On a 40 mm hollow shaft, a gear wheel must sit exactly 6 mm behind a ball bearing. Design the piece that keeps them apart.

Take the bearing's rear face as zero. The piece touches the bearing's inner ring there and the wheel's flat face at 6 mm. It turns with the shaft at up to 1,960 rpm. From 0 to 1.5 mm a fixed snap ring surrounds it, 48.9 mm across on the inside. The bearing's shields lie 0.4 mm below its face and must not be touched. The gears have straight teeth, so there is no lasting thrust, only the push of assembly. It runs in grease; 400 a year.

Only the length matters here, so the piece is a plain ring turned from C45 tube, with both faces square to the bore and 6 mm apart.

The bore is 40.1 mm: it slides over the shaft by hand and still sits nearly central. The outside is 45 mm. That gives a wall of 2.45 mm, enough to handle and to bear on the inner ring, and leaves 1.95 mm to the fixed snap ring. It reaches a little over the bearing's shield, which lies 0.4 mm deeper and stays free.

All edges have 0.3 mm chamfers, so that no burr holds the ring off either face. An oil film is protection enough, as the ring lives in grease.

The model, in FreeCAD:

```python
"""Wheel spacer. The bearing's rear face, zero in the brief, lies at z = 752 here, and the wheel's face at z = 758."""

import FreeCAD as App
import Part
from FreeCAD import Vector

start, to = 752, 758
outside, inside = 45, 40.1
chamfer = 0.3

# The corners (radius, z) of the lathe piece's outside and bore, with a chamfer on every edge
r, bore = outside / 2, inside / 2
points = [
    (r - chamfer, start),
    (r, start + chamfer),
    (r, to - chamfer),
    (r - chamfer, to),
    (bore + chamfer, to),
    (bore, to - chamfer),
    (bore, start + chamfer),
    (bore + chamfer, start),
]

profile = Part.makePolygon([Vector(x, 0, z) for x, z in points + points[:1]])
result = Part.Face(profile).revolve(Vector(0, 0, 0), Vector(0, 0, 1), 360)
Part.show(result)
```
